Free-running end wheel for a rubber track, 60 a year. The track's inner band is 60 mm wide and must bend at a radius of 66 mm, as at the driven end. Two rows of horns, 11 mm high and 32.4 mm over both, guide it along the middle.

The wheel turns on a fixed axle between fork legs 59.2 mm apart. Measured from the wheel's middle, each side has a ball bearing 20 × 42 × 12 from 4 to 16 mm, then a shaft seal 25 × 42 × 7 from 18.5 to 25.5 mm. Outside that stands a fixed flange, 50 mm in diameter, whose inner face is at 26.5 mm. The bearings must stay put in both directions.

The track can load the wheel with 2.6 kN, always from the same side while the wheel turns. It runs in abrasive sludge from -20 to +60 °C, packed with grease. Weight is not critical here.

This is a round part with accurate bores, so it is turned from a sawn slice of stainless 316 bar. I leave the drum solid: about 4.3 kg, but no further operations.

It is 132 mm in diameter and 57 mm wide, 1.1 mm short of the fork at each side. A groove 35 mm wide and 12 mm deep clears the horns and leaves two treads of 11 mm for the band.

The load stays still while the wheel turns, so it travels round the outer rings, and a loose ring would creep. Their seats are therefore held to M7, 41.975 to 42.000 mm. Each bearing rests on a shoulder 2.5 mm high and is kept there by a circlip in a groove of 44.5 mm. The seal goes into the same bore, so one setting makes both seats. A recess of 51 mm, 2.5 mm deep, surrounds the fixed flange with a gap of 0.5 mm; filled with grease, it keeps grit from the seal.

The part in FreeCAD (millimetres):

```python
"""Idler."""

import FreeCAD as App
import Part
from FreeCAD import Vector

LEAD_IN = 0.5  # chamfer on bores, pilots and shaft ends
EDGE = 1  # chamfer on wheels and hubs
WHEEL_R = 66
WHEEL_W, GROOVE_W, GROOVE_DEPTH = 57, 35, 12  # two treads straddle the horns
IDLER_BEARING = (20, 27, 42, 12)
IDLER_CLIP = (44.5, 1.85, 1.75, 4.1, 5.9)
BEARING_GRIP = 0.01
SHOULDER_H = 2.5
IDLER_COLLAR = (25, 8)
IDLER_SLEEVE = (25, 50)
RECESS_DEPTH, LABYRINTH = 2.5, 0.5  # the flange lies in a recess of the wheel, and grease fills the gap round it
RECESS_Z = WHEEL_W / 2 - RECESS_DEPTH


def wheel(radius, bearing, clip, collar, flange):
    """Two treads on a drum. Each bearing is pressed in up to the shoulder, with a circlip and a shaft seal behind it."""
    seat = bearing[2] - BEARING_GRIP
    bore_r = bearing[2] / 2 - SHOULDER_H
    recess_r = flange / 2 + LABYRINTH
    shoulder_z = collar[1] / 2
    clip_z = shoulder_z + bearing[3]

    # upper half of the section as (radius, z), from the bore out to the groove
    upper = [
        (bore_r, shoulder_z),
        (seat / 2, shoulder_z),
        (seat / 2, clip_z),
        (clip[0] / 2, clip_z),
        (clip[0] / 2, clip_z + clip[1]),
        (seat / 2, clip_z + clip[1]),
        (seat / 2, RECESS_Z - LEAD_IN),
        (seat / 2 + LEAD_IN, RECESS_Z),
        (recess_r, RECESS_Z),
        (recess_r, WHEEL_W / 2),
        (radius - EDGE, WHEEL_W / 2),
        (radius, WHEEL_W / 2 - EDGE),
        (radius, GROOVE_W / 2),
        (radius - GROOVE_DEPTH, GROOVE_W / 2),
    ]
    lower = [(r, -z) for r, z in reversed(upper)]
    points = [Vector(r, 0, z) for r, z in upper + lower]
    section = Part.Face(Part.makePolygon(points + points[:1]))
    return section.revolve(Vector(0, 0, 0), Vector(0, 0, 1), 360)


def make_idler():
    return wheel(WHEEL_R, IDLER_BEARING, IDLER_CLIP, IDLER_COLLAR, IDLER_SLEEVE[1])


result = make_idler()
Part.show(result)
```
